This part closes the underside of an electrical cabinet that hangs on the back of a welding machine, among spatter and grinding dust. The cabinet's body is a U of 2 mm sheet, 760 mm wide and 226 mm deep outside, with 4 mm outer radii at its rear corners; the part goes under its lower edge. The door's foam seal presses on the front edge. Three cords enter here through M25 × 1.5 glands with nuts 30 mm across flats. Supply and foot-pedal cords arrive at the right end, the pendant's at the left, seen from the door. A mounting panel inside takes up the first 14 mm from the back. The machine's rear plate continues downward behind the cabinet, so leave room for a spanner. Forty a year are needed.

Cords that enter from below let spatter and drips fall past the opening, so all three glands go in this plate. It is a flat blank of 2 mm DC01, the same sheet as the body, 760 × 226 mm with 4 mm corners to follow the body's bends. It is welded under the lower edge, so it needs no flanges and no bending. The body bends only at the rear. At the front its walls end square, so the round corners there leave a small notch under each wall; it is filled with weld and ground flush, as the door's seal presses there.

The holes are 25.3 mm, which passes an M25 thread and still gives the nut a full seat. The two on the right lie 345 mm from the middle, 54 and 101 mm from the back. That keeps their nuts apart and leaves the rear one about 37 mm from the machine's plate for a spanner. The left-hand hole is 330 mm from the middle and 101 mm from the back.

Outline and holes are cut by laser in one pass. It is painted with the cabinet after welding.

The part in build123d (millimetres):

```python
"""Cabinet bottom, in the machine's x and y: the cabinet's back lies on x = -331 and the door toward -x.

y = 0 is the cabinet's middle, with +y to the left seen from the door; the underside lies on z = 0.
"""

from build123d import *

REAR = -319
REAR_T = 12
BACK = REAR - REAR_T
CAB_Y = 380
CAB_DEPTH = 226
CAB_T = 2
CAB_R = 2
GLANDS, GLAND_HOLE = [(-385, -345), (-432, -345), (-432, 330)], 25.3  # supply, pedal, pendant


def patch(x0, x1, y0, y1, radius=0):
    with BuildSketch() as sketch:
        with Locations(((x0 + x1) / 2, (y0 + y1) / 2)):
            RectangleRounded(abs(x1 - x0), abs(y1 - y0), radius) if radius else Rectangle(abs(x1 - x0), abs(y1 - y0))
    return sketch.sketch


with BuildPart() as plate:
    extrude(patch(BACK - CAB_DEPTH, BACK, -CAB_Y, CAB_Y, CAB_R + CAB_T), CAB_T)
    with Locations(*GLANDS):
        Hole(GLAND_HOLE / 2)

result = plate.part
```
